- Closes a hand hole in the side of a robot's forearm, through which a fitter reaches the coiled wrist leads.
- The hole is 156 × 66 mm with round ends. It lies in a milled pad of about 200 × 108 mm, also with round ends.
- Datum: the pad's centre. Tapped M4 holes, 7.5 mm deep, at (±88, 0) and (±31, ±43).
- The forearm swings at up to 186°/s on a long arm, so mass counts.
- Dust and splashes to IP54. No load but a knock or a hand's push.
- It is taken off only for service. 400 a year.

A flat pad and no real load call for a flat plate. Aluminium 5052 sheet, 2 mm thick, is light, resists corrosion and is stiff enough between six screws. It is cut by laser, tumbled to take off the sharp edges, and painted.

The plate is 198 × 106 mm with rounded ends, so its edge stays about 1 mm inside the pad and nothing overhangs to catch on. It laps the hole by about 20 mm all round. That is wide enough for a bead of liquid gasket, with the screws standing in the middle of the lap.

The six holes are 4.5 mm, for M4 button screws. With the plate's 2 mm under the head, an 8 mm screw reaches 6 mm into the thread and doesn't touch the bottom.

The part in build123d (millimetres):

```python
"""Hatch cover."""

import math
from dataclasses import dataclass
from build123d import *

CLEAR = {3: 3.4, 4: 4.5, 5: 5.5, 6: 6.6, 8: 9, 10: 11, 12: 13.5, 16: 17.5}
HATCH_L = 198
HATCH_W = 106


def moved(plane, x=0, y=0, z=0):
    return Plane(plane.location * Pos(x, y, z))


def grid(w, h):
    return ((w / 2, h / 2), (-w / 2, h / 2), (-w / 2, -h / 2), (w / 2, -h / 2))


def box_edge(x0, x1, y0, y1, r=0):
    return tuple((x, y, r) if r else (x, y) for x, y in ((x1, y1), (x0, y1), (x0, y0), (x1, y0)))


def tangents(circles):
    """For circles (x, y, r) in anticlockwise order: where a taut band meets, rounds and leaves each."""
    ways = []
    for (x0, y0, r0), (x1, y1, r1) in zip(circles, [*circles[1:], circles[0]]):
        ways.append(math.atan2(y1 - y0, x1 - x0) - math.acos((r0 - r1) / math.hypot(x1 - x0, y1 - y0)))
    spans = [(a, a + (b - a) % math.tau) for a, b in zip([ways[-1], *ways], ways)]
    return [[(x + r * math.cos(t), y + r * math.sin(t)) for t in (a, (a + b) / 2, b)] for (x, y, r), (a, b) in zip(circles, spans)]


def band(*circles):
    """The outline of a taut band round circles."""
    arcs = tangents(circles)
    edges = []
    for arc, after in zip(arcs, [*arcs[1:], arcs[0]]):
        edges += [Edge.make_three_point_arc(*arc), Edge.make_line(arc[2], after[0])]
    return Face(Wire(edges))


def oblong(x0, x1, y0, y1, r):
    return band((x1 - r, y1 - r, r), (x0 + r, y1 - r, r), (x0 + r, y0 + r, r), (x1 - r, y0 + r, r))


def square(w, h, r):
    return oblong(-w / 2, w / 2, -h / 2, h / 2, r)


def disc(d):
    return Face(Wire.make_circle(d / 2))


def corners(points):
    """For points (x, y) or (x, y, radius): each corner as one point, or as the three points of its arc."""
    out = []
    for before, p, after in zip([points[-1], *points], points, [*points[1:], points[0]]):
        c = Vector(p[:2])
        if len(p) == 2:
            out.append([c])
            continue
        a, b = (Vector(before[:2]) - c).normalized(), (Vector(after[:2]) - c).normalized()
        half = math.acos(a.dot(b)) / 2
        leg = p[2] / math.tan(half)
        out.append([c + a * leg, c + (a + b).normalized() * (p[2] / math.sin(half) - p[2]), c + b * leg])
    return out


def outline(*points):
    """A polygon whose corners may be rounded."""
    spots, edges = corners(points), []
    for spot, after in zip(spots, [*spots[1:], spots[0]]):
        if len(spot) == 3:
            edges.append(Edge.make_three_point_arc(*spot))
        edges.append(Edge.make_line(spot[-1], after[0]))
    face = Face(Wire(edges))
    return face if face.normal_at().Z > 0 else -face


def raised(plane, sketch, height, taper=0, mode=Mode.ADD):
    """Extrudes a sketch from a plane along its normal."""
    return extrude(plane * sketch, height, dir=plane.z_dir, taper=taper, mode=mode)


HATCH_SCREWS = ((HATCH_L / 2 - 11, 0), (11 - HATCH_L / 2, 0), *grid(62, HATCH_W - 20))


@dataclass(frozen=True)
class Sheet:
    """edge: corner points, or a diameter. holes: (x, y, diameter), or (x, y, diameter, "drill" or "ream"). windows: (x, y, width, height, radius). Bends have a radius of t."""
    t: float
    edge: object
    holes: tuple = ()
    windows: tuple = ()
    flaps: tuple = ()

    def plane(self, flap):
        return Plane(Rot(0, 0, flap.turn) * Pos(flap.reach, 0, 2 * self.t) * Rot(0, -flap.angle, 0) * Pos(0, 0, -2 * self.t))


def sized(points, *size):
    return tuple((x, y, *size) for x, y in points)


HATCH_COVER = Sheet(2, box_edge(-HATCH_L / 2, HATCH_L / 2, -HATCH_W / 2, HATCH_W / 2, HATCH_W / 2 - 1), sized(HATCH_SCREWS, CLEAR[4]))
sheet = HATCH_COVER

t = sheet.t
with BuildPart() as p:
    raised(Plane.XY, outline(*sheet.edge) if isinstance(sheet.edge, tuple) else disc(sheet.edge), t)
    for x, y, w, h, r in sheet.windows:
        raised(moved(Plane.XY, x, y), square(w, h, r), t, mode=Mode.SUBTRACT)
    for flap in sheet.flaps:
        turn, (y0, y1) = Rot(0, 0, flap.turn), (flap.edge[0][1], flap.edge[-1][1])
        root = turn * Plane.YZ.offset(flap.reach).location * outline(*box_edge(y0, y1, 0, t))
        revolve(root, Axis((flap.reach, 0, 2 * t), (0, -1, 0)).located(turn), flap.angle)
        raised(sheet.plane(flap), outline(*flap.edge), t)
    for plane, holes in [(Plane.XY, sheet.holes), *[(sheet.plane(flap), flap.holes) for flap in sheet.flaps]]:
        if holes:
            add([Solid.make_cylinder(d / 2, t, moved(plane, x, y)) for x, y, d, *_ in holes], mode=Mode.SUBTRACT)

result = p.part
```
